Each sprung jaw of a phone clamp slides on two rods that are fixed in the jaw and run through the clamp's housing. Distances are from the inner face of the housing's end wall, with the jaw shut.

- End wall: 1.8 mm thick, 2.4 mm hole. The jaw touches its outer side.
- Jaw: 2.17 mm bore, free for 7.1 mm.
- Inside: a 4.55 mm bore, open at its far end, 38.4 mm away. The opposite jaw has a 4.6 mm pocket there, ending at 44 mm.
- A coil spring, 3.5 mm inside and 4.3 mm outside, pushes the rod inward. It is 35.3 mm long when shut, 8 mm when solid.
- The jaw opens 25 mm and must stop there, with at least 18 mm still guided.
- A hand on the open jaw may press a rod sideways with 18 N, 30 mm outside the wall, without bending it.

Rods per year: 400,000.

Bending sets the steel. 18 N at 30 mm is 540 N mm, and a 2.2 mm shank sees 540/1.05 = 510 MPa. Soft steel would bend, so the rod is headed from 23MnB4, then quenched and tempered to about 34 HRC.

The head, 4.3 mm across, bears on the spring and slides in the 4.55 mm bore. It is 8.5 mm long and reaches 43.8 mm back, into the opposite jaw's pocket. With the jaw open, its rear end is still 18.8 mm inside the wall's inner face. With the wall that makes 20.6 mm guided.

Next to the head the shank is 3 mm thick for 10.3 mm, inside the spring. That shoulder meets the wall after 35.3 − 10.3 = 25 mm and stops the jaw before the spring closes solid.

The tip is knurled and pressed 6.4 mm into the jaw. Heading alone can't form the steps: the head would take 32 mm of 2.2 mm wire, 15 diameters, and two blows gather about 4.5. So the rod starts as 3.6 mm wire. A multi-station former extrudes it in steps to 3 and 2.2 mm, and upsets the head from 12 mm of wire, 3.4 diameters. That forms all the steps without cutting, which suits 400,000 a year.

CAD program (CadQuery, mm):

```python
"""Guide rod. Its head guides it and bears on the spring at z = 0; its shoulder ends the jaw's travel.
With the jaw shut, z = 0 lies 35.3 mm from the end wall's inner face, and z runs toward the jaw.
SEAM_X, ROD_TIP and ROD_HEAD_X count from the clamp's middle, 18.3 mm from that face. The tip's knurl isn't drawn"""

import cadquery as cq

SEAM_X = 20.1
END_WALL = 1.8
ROD_D = 2.2
JAW_TRAVEL = 25
ROD_TIP = 26.5
ROD_HEAD_D = 4.3
ROD_HEAD_H = 8.5
ROD_HEAD_X = -17
ROD_STOP_D = 3
CLAMP_IN_X = SEAM_X - END_WALL
SPRING_L = CLAMP_IN_X - ROD_HEAD_X
ROD_STOP, ROD_L = SPRING_L - JAW_TRAVEL, ROD_TIP - ROD_HEAD_X
ROD_PROFILE = [(0, -ROD_HEAD_H), (ROD_HEAD_D / 2 - 0.3, -ROD_HEAD_H), (ROD_HEAD_D / 2, 0.3 - ROD_HEAD_H), (ROD_HEAD_D / 2, 0), (ROD_STOP_D / 2, 0),
               (ROD_STOP_D / 2, ROD_STOP), (ROD_D / 2, ROD_STOP), (ROD_D / 2, ROD_L - 0.3), (ROD_D / 2 - 0.3, ROD_L), (0, ROD_L)]


def turned(points):
    """A half section (radius, height) revolved about z."""
    return cq.Workplane("XZ").polyline(points).close().revolve(360, (0, 0, 0), (0, 1, 0))


result = turned(ROD_PROFILE)
```
